A vacuum motor sits on rubber buffers under a tank, and the joint between the two must not leak air. Datum is the motor's flat inlet rim, 43 mm inside and 54 mm outside. Facing it, 7 mm higher, is the flat underside of the tank's rubber pipe seal, also 54 mm outside. A plastic pipe of 40 mm outside diameter comes down through the middle and ends inside the motor's inlet.

The seal must hold 18 kPa of suction, follow the motor's vibration, and not pass it on to the tank. The motor is fitted first and the tank is lowered over it; nobody can reach the seal afterwards. Air passing it is moist. Quantity: 2,000 a year.

The gap is fixed but both sides move, so the seal must be soft and well squeezed. A foam ring 10 mm thick is pressed to 7 mm, 30%, which leaves travel in both directions before it opens or goes hard. A closed-cell grade is needed, or air would pass through the foam itself.

The outside is 54 mm, like both rims. The bore is 40 mm, so the ring hugs the pipe. Suction pulls the foam inward, and the pipe then backs it up. On the motor's rim it bears on a band 5.5 mm wide.

A flat ring with straight sides is cut from sheet with a steel-rule die, a cheap tool with no moulding. I glue it to the motor's rim before assembly, so it cannot slip out of place while the tank comes down on it.

The part in build123d (millimetres):

```python
"""Inlet gasket. It seals the vacuum motor to the tank's grommet."""

import math
from build123d import *

INLET_GASKET_T = 10
PIPE_D = 40


def outline(*corners):
    """A face through corners (u, v) or (u, v, radius)."""
    points, arcs = [Vector(c[0], c[1]) for c in corners], []
    for k, (p, corner) in enumerate(zip(points, corners)):
        r = corner[2] if len(corner) > 2 else 0
        a, b = (points[k - 1] - p).normalized(), (points[(k + 1) % len(points)] - p).normalized()
        half = math.acos(a.dot(b)) / 2
        arcs.append((p + a * r / math.tan(half), p + (a + b).normalized() * (r / math.sin(half) - r), p + b * r / math.tan(half)) if r else (p,))
    edges = []
    for arc, after in zip(arcs, arcs[1:] + arcs[:1]):
        edges += [Edge.make_three_point_arc(*arc)] if len(arc) > 1 else []
        edges += [Edge.make_line(arc[-1], after[0])] if (arc[-1] - after[0]).length > 1e-6 else []
    face = Face(Wire(edges))
    return face if face.normal_at().Z > 0 else -face


def turned(*profile):
    """A round piece from its half section (radius, z) or (radius, z, corner radius)."""
    with BuildPart() as part:
        with BuildSketch(Plane.XZ):
            add(outline(*profile))
        revolve(axis=Axis.Z)
    return part.part


bore = PIPE_D
outside = PIPE_D + 14
z0 = 0
z1 = INLET_GASKET_T

result = turned((bore / 2, z0), (outside / 2, z0), (outside / 2, z1), (bore / 2, z1))
```
